A servo motor's rotor core carries magnets round a shaft. It is 47 mm long, in two equal halves, and built from thin sheets to limit eddy currents. Design the sheet.

- Shaft: 22.08 mm over a straight knurl, with one keyway 4 mm wide and 1.4 mm deep
- Magnets: eight to each half, inner radius 18.82 mm, each spanning 40.8° of its 45° share; they need spacing while the glue sets
- The rear half's magnets are turned 7.5° against the front half's
- A brass ring lies on each end, with eight 3 mm holes on a 32.5 mm circle, the first in line with the keyway
- Peak torque 7.2 N m; speed up to 6,000 rpm
- Sheets should reach assembly as solid packs
- One sheet shape for both halves is wanted; 4.7 million sheets a year, 94 to a motor

At 4.7 million a year the sheet is stamped in a progressive die, from 0.5 mm M400-50A. The bore is pierced first and the outline cut last, as the sheet is pushed onto its pack; pilot pins in the strip keep them true to each other.

The disc is 37.6 mm across, which leaves 0.02 mm for glue under the magnets. Eight ribs, 1.2 mm wide and 0.7 mm high, stand in the 1.38 mm gaps between them.

A tab 3.9 mm wide and 1.2 mm high runs in the keyway. Its flanks bear on 0.78 mm of their height, below the bore's edge and clear of the rounded corners. Over 47 mm it would carry the peak torque at about 19 MPa even without the knurl's grip.

The rib pattern is set 3.75° off the tab. Turn a pack over and it lies 3.75° off the other way, which makes the 7.5° between the halves with one shape.

Four round interlocks, 2 mm wide and 0.25 mm high, clinch each sheet to the next. They lie on the 32.5 mm circle at 45° to the tab, in line with holes in the rings.

With pegs on every sheet, the die would clinch each pack to the one before. So it punches four 2 mm holes right through every 47th sheet in place of the interlocks. That sheet starts a new pack. The next sheet's pegs grip 0.25 mm deep in its holes, so none stand out of the pack's end, and any burr round the holes has room in the rings' 3 mm holes. The program draws this sheet as `pack_start`; its result is the sheet that makes up the other 46.

The part in OpenSCAD (millimetres):

```openscad
// Rotor lamination.

$fn = 96;

SHEET = 0.5;
POLES = 8;
SKEW = 7.5;
ROTOR_CORE_D = 37.6;
ROTOR_BORE = 22;
RIB_W = 1.2;
RIB_H = 0.7;
INTERLOCKS = 4;  // the die clinches each sheet into the last
INTERLOCK_D = 2;
INTERLOCK_H = 0.25;
TAB_W = 3.9;
TAB_H = 1.2;
RING_CIRCLE = 32.5;
CORNER_R = 0.25;
eps = 0.01;

function row_angle(row) = (row - 0.5) * SKEW;

module rounded_rectangle(size, r) {
    offset(r = r)
        square([size[0] - 2 * r, size[1] - 2 * r], center = true);
}

// They lie on the balance rings' holes, which clear any burr on each pack's first sheet.
module at_interlocks() {
    for (k = [0 : INTERLOCKS - 1])
        rotate(360 / INTERLOCKS * (k + 0.5))
            translate([RING_CIRCLE / 2, 0, 0])
                children();
}

module bore() {
    difference() {
        circle(d = ROTOR_BORE, $fn = 192);
        translate([ROTOR_BORE / 2, 0])
            rounded_rectangle([2 * TAB_H, TAB_W], CORNER_R);
    }
}

// The ribs stand half the skew off the tab, so the rear pack is the front one turned over.
module rotor_sheet() {
    difference() {
        union() {
            circle(d = ROTOR_CORE_D, $fn = 192);
            for (k = [0 : POLES - 1])  // ribs that space the magnets
                rotate(180 / POLES + row_angle(0) + k * 360 / POLES)
                    translate([ROTOR_CORE_D / 2, 0])
                        rounded_rectangle([2 * RIB_H, RIB_W], CORNER_R);
        }
        bore();
    }
}

module lamination() {
    difference() {
        union() {
            linear_extrude(SHEET)
                rotor_sheet();
            at_interlocks()
                cylinder(d = INTERLOCK_D, h = SHEET + INTERLOCK_H);
        }
        at_interlocks()
            translate([0, 0, -eps])
                cylinder(d = INTERLOCK_D, h = INTERLOCK_H + eps);
    }
}

lamination();
```
